A small forked lever swings on the end of a valve needle, and this pin joins them for good. Distances are along the pin, from the inner face of the far cheek.

- Far cheek: 2.7 mm thick, with a 1.7 mm hole countersunk at 90° to 2.9 mm on the outside.
- Slot between the cheeks: 4.1 mm, with the needle's 2.3 mm eye in it.
- Near cheek: 2.7 mm thick, with a 2.3 mm hole.
- The needle pulls with up to 11 N. The pivot must bear 70 N.
- The lever must swing freely after fitting, so the cheeks may not be pinched together.
- The pin may not work loose under vibration. It is oily and never serviced. 1,500 a year.

Riveting straight through both cheeks would squeeze the fork onto the needle. This pin has a shoulder instead. Its 2.2 mm shank stops against the far cheek's inner face, and only a 1.6 mm tail goes through. The tail is peened into the countersink, so the blow is taken by that one cheek.

From shoulder to head the shank is 6.85 mm long, against 6.8 mm of slot and near cheek. The 0.05 mm left over keeps the fork free. The domed head is 3.4 mm across and 1 mm high, too big for the 2.3 mm hole.

Phosphor bronze can be peened. The load is small: half of 70 N on the tail's 2 mm² is under 18 MPa. The pin is turned and tumbled before fitting, with its tail straight, 1.6 mm across and 3.6 mm long. The 0.9 mm that then stands out of the far cheek is enough to fill the countersink and the play round the tail.

The model, in CadQuery:

```python
"""Pivot rivet, with its tail as peened; it is turned with a straight, longer tail."""

import cadquery as cq

BARREL_D = 9.5
FORK_W = 4.1
RIVET_HEAD_D, RIVET_HEAD_H = 3.4, 1
RIVET_D = 2.2
RIVET_PLAY = 0.05
TAIL_D = 1.6
TAIL_HEAD_D = 2.9
CHEEK = (BARREL_D - FORK_W) / 2
RIVET_L = FORK_W + CHEEK + RIVET_PLAY

rivet = (
    cq.Workplane("XZ")
    .moveTo(0, RIVET_L + RIVET_HEAD_H)
    .radiusArc((RIVET_HEAD_D / 2, RIVET_L), (RIVET_HEAD_D**2 / 4 + RIVET_HEAD_H**2) / (2 * RIVET_HEAD_H))
    .lineTo(RIVET_D / 2, RIVET_L)
    .lineTo(RIVET_D / 2, 0)
    .lineTo(TAIL_D / 2, 0)
    .lineTo(TAIL_D / 2, (TAIL_HEAD_D - TAIL_D) / 2 - CHEEK)
    .lineTo(TAIL_HEAD_D / 2, -CHEEK)
    .lineTo(0, -CHEEK)
    .close()
    .revolve(360, (0, 0, 0), (0, 1, 0))
)

result = rivet
```
